A piston and a thumb plunger in a hand vacuum pump move as one, and this part links them. With the piston's end face as datum, the plunger's inner floor lies 78 mm away. Both have M5 threads: the piston's is 9.5 mm deep in an 11.5 mm hole, the plunger's 12.5 mm deep in a 14 mm hole. Between them the part slides 31 mm through a 7.25 mm acetal guide and runs inside a spring of 13 mm inner diameter. Pulling the pump out for cleaning puts up to 130 N of tension on it, and a knock on the side of the plunger tries to bend it. Damp air reaches it. The yearly need is 20,000.

Distance and alignment both come from shoulders. The shank is 7 mm across and exactly 78 mm long, and each end steps down to M5, so piston and plunger are screwed tight against a square face. Thread locker keeps them there. The shank has 0.25 mm of play in its guide.

Each end is 10 mm long: a 2 mm relief, 3.7 mm across, then 8 mm of thread. The relief lets the part seat fully on its shoulder, and both ends stop short of the bottom of their holes.

Tension hardly matters: 130 N on the 10.75 mm² of the relief is 12 MPa. The side knock sets the material. I use 23MnB4 bolt steel hardened to about 30 HRC, so that the thin necks spring back instead of staying bent.

Cold heading forms the steps without waste. The reliefs are then turned, because a heading die can't form a neck behind a thicker end. After that the threads are rolled, and zinc plating protects against damp.

CAD program (OpenSCAD, mm):

```openscad
// Rod. z = 0 at the shoulder that the piston is screwed against.

$fn = 96;
eps = 0.01;

M5 = 5;
UPRIGHT_X = 51;
STROKE = 31;
DEAD = 1;
PLUNGER_DEPTH = 42;
WASHER_T = 3;
STOP_H = 2;
PISTON_L = 16;
ROD_D = 7;
ROD_END = 10;
RELIEF_D = 3.7;
RELIEF_L = 2;
PISTON_X = -UPRIGHT_X + DEAD + STROKE;
WASHER_X = PISTON_X + PISTON_L;
SLEEVE_X = WASHER_X + WASHER_T;
PLUNGER_X = SLEEVE_X + STOP_H + STROKE;
ROD_L = PLUNGER_X + PLUNGER_DEPTH - WASHER_X;

module rod_end() {
    translate([0, 0, -eps])
        cylinder(d = RELIEF_D, h = RELIEF_L + 2 * eps);
    translate([0, 0, RELIEF_L])
        cylinder(d = M5, h = ROD_END - RELIEF_L);
}

module rod() {
    cylinder(d = ROD_D, h = ROD_L);
    mirror([0, 0, 1]) rod_end();
    translate([0, 0, ROD_L]) rod_end();
}

rod();
```
